Under a drone hangs a frame of two 12 mm tubes, and flat 2 mm plates lie on top of them. We need a clip that grips a tube from below and draws it up against a plate.

Datum: the plate's underside, above the tube's axis. Two 2.9 × 9.5 mm thread-forming screws come down through the plate, 9.5 mm either side of the axis. At four of the twelve places an M3 × 22 bolt also runs down through plate, tube and clip on the centre line, with its nut underneath, to stop the plate from turning on the tube.

Those four carry the whole frame. In a 3 g landing the front ones take about 70 N each, downward. The clip must hold the tube without play. Outdoor use, 3,600 a year.

At 3,600 a year one mould should serve all twelve places, so every clip has the 3.1 mm centre hole, whether or not a bolt uses it. The material is glass-filled nylon, which takes thread-forming screws well.

The clip is a U, 8 mm wide along the tube, with a 2.2 mm wall under it. Its top stops 0.4 mm short of the plate. The screws therefore press the clip against the tube before it can meet the plate, and that takes out the play.

The seat is open at the top, and its flanks lean 3°, so the mould's core draws straight out and a two-plate mould is enough.

The screw bosses are 6.4 mm across, which leaves 2 mm of wall round the pilot hole, and 9 mm long, more than the 7.1 mm of screw that enters. A short round foot below gives the bolt's nut a flat face to pull on.

The part in FreeCAD (millimetres):

```python
"""Rail saddle. Draws a rail, along y, up against a plate. The origin is on the rail's axis, 6 mm below the plate's underside, and z points up."""

import math
import FreeCAD as App
import Part
from FreeCAD import Vector


def sin(degrees):
    return math.sin(math.radians(degrees))


def cos(degrees):
    return math.cos(math.radians(degrees))


def tan(degrees):
    return math.tan(math.radians(degrees))


def polar(radius, degrees):
    return Vector(radius * cos(degrees), 0, radius * sin(degrees))


DRAFT = 0.7
WALL = 2.2
SHUT_OFF = 3  # draft of a face that runs on into the parting, where cavity and core shut on each other
CLOSE_M3 = 3.1
PILOT = 2.3
BOSS_D = 6.4
RAIL_D = 12
SADDLE_SCREWS, SADDLE_WIDE, SADDLE_GAP, SADDLE_FOOT = [(-9.5, 0), (9.5, 0)], 8, 0.4, 8.4


def pin(at, along, d, long, taper=0):
    """A round boss or hole that starts at a point and narrows by its taper."""
    return Part.makeCone(d / 2, d / 2 - long * tan(taper), long, Vector(*at), Vector(*along))


def lobes(centre_r, end_r, reach):
    """A round with an arm, up along z, that widens or tapers to a round at its end."""
    lean = math.degrees(math.acos((centre_r - end_r) / reach))
    end = Vector(0, 0, reach)
    right, left = polar(centre_r, 90 - lean), polar(centre_r, 90 + lean)
    end_right, end_left = end + polar(end_r, 90 - lean), end + polar(end_r, 90 + lean)
    wire = Part.Wire([
        Part.Arc(left, polar(centre_r, -90), right).toShape(),
        Part.LineSegment(right, end_right).toShape(),
        Part.Arc(end_right, end + polar(end_r, 90), end_left).toShape(),
        Part.LineSegment(end_left, left).toShape(),
    ])
    face = Part.Face(wire)
    face.translate(Vector(0, -SADDLE_WIDE, 0))
    return face.extrude(Vector(0, 2 * SADDLE_WIDE, 0))


def saddle_seat():
    return lobes(RAIL_D / 2, RAIL_D / 2 + RAIL_D * sin(SHUT_OFF), RAIL_D)


def rectangle(long, wide, z):
    x, y = long / 2, wide / 2
    return Part.makePolygon([Vector(-x, -y, z), Vector(x, -y, z), Vector(x, y, z), Vector(-x, y, z), Vector(-x, -y, z)])


top = RAIL_D / 2 - SADDLE_GAP
saddle = lobes(RAIL_D / 2 + WALL, RAIL_D / 2 + WALL + 0.4, RAIL_D)

deep = 2 * RAIL_D
inset = 2 * deep * tan(DRAFT)
block = Part.makeLoft([
    rectangle(3 * RAIL_D, SADDLE_WIDE, top),
    rectangle(3 * RAIL_D - inset, SADDLE_WIDE - inset, top - deep),
], True, True)
saddle = saddle.common(block)

bosses = [pin((*at, top), (0, 0, -1), BOSS_D, 9, DRAFT) for at in SADDLE_SCREWS]
bosses.append(pin((0, 0, 0), (0, 0, -1), BOSS_D, SADDLE_FOOT, DRAFT))
saddle = saddle.multiFuse(bosses).removeSplitter()

saddle = saddle.cut(saddle_seat())
saddle = saddle.cut(Part.makeCylinder(CLOSE_M3 / 2, SADDLE_FOOT + 1, Vector(0, 0, -SADDLE_FOOT - 1)))
for at in SADDLE_SCREWS:
    saddle = saddle.cut(pin((*at, top), (0, 0, -1), PILOT + 0.1, 9, DRAFT))

result = saddle.removeSplitter()
Part.show(result)
```
